Stainless pipe must not be marked while it turns on the four wheels of a welding roller set, so each wheel's iron core, 222 mm in diameter and 50 mm wide, gets a tyre. Measured from the wheel's axis, the next wheel's axis is 260 mm away, and 30 mm pipe must not drop between the two; on driven wheels a knurled steel roller of 130 mm diameter has its axis at 189.2 mm, is to press about 0.8 mm into the tread with 1.1 to 2 kN, and passes on 250 N of pull. Thin work loads a wheel with up to 6.6 kN, the work may be at 60 °C, the surface moves at up to 1,630 mm/min, and the sets need 4,000 tyres a year.

The tread has to be soft enough for stainless steel, yet carry 6.6 kN and take drive from a knurl. Polyurethane of 90 Shore A offers that mix of strength and grip. Whether it marks the work or dents under a standing load at 60 °C is to be tested.

The diameter follows from the drive: 189.2 − 65 + 0.8 = 125 mm of radius, so 250 mm. The gap to the next wheel is then 10 mm, too narrow for 30 mm pipe.

That leaves 14 mm of polyurethane on the core. The knurl's 0.8 mm is 6% of this thickness; a thin skin would be much stiffer, and a little wear would cost most of the pressure.

The tyre narrows from 50 mm at the core to 47 mm at the tread, whose edges have a 3.5 mm radius, so that no sharp edge presses on the work. About 41 mm stays flat: 6,600 / 41 = 161 N/mm.

It is cured and bonded on the core. Since it shrinks, the tread is then turned true to the bearing seats.

The part in FreeCAD (millimetres):

```python
"""Tyre."""

import FreeCAD as App
import Part
from FreeCAD import Vector

WHEEL_D = 250
WHEEL_W = 50
TYRE_FACE_W = 47
TYRE_EDGE = 3.5
CORE_D = 222


def half_section(*corners):
    """Radii and heights of a piece that is round about z."""
    points = [Vector(r, 0, z) for r, z in corners]
    return Part.Face(Part.makePolygon(points + points[:1]))


tyre = half_section((CORE_D / 2, -WHEEL_W / 2), (WHEEL_D / 2, -TYRE_FACE_W / 2),
                    (WHEEL_D / 2, TYRE_FACE_W / 2), (CORE_D / 2, WHEEL_W / 2))
tyre = tyre.revolve(Vector(0, 0, 0), Vector(0, 0, 1), 360)

# The two outer rims are rounded
rims = [e for e in tyre.Edges
        if isinstance(e.Curve, Part.Circle) and abs(e.Curve.Radius - WHEEL_D / 2) < 1e-4]
tyre = tyre.makeFillet(TYRE_EDGE, rims)

result = tyre
Part.show(result)
```
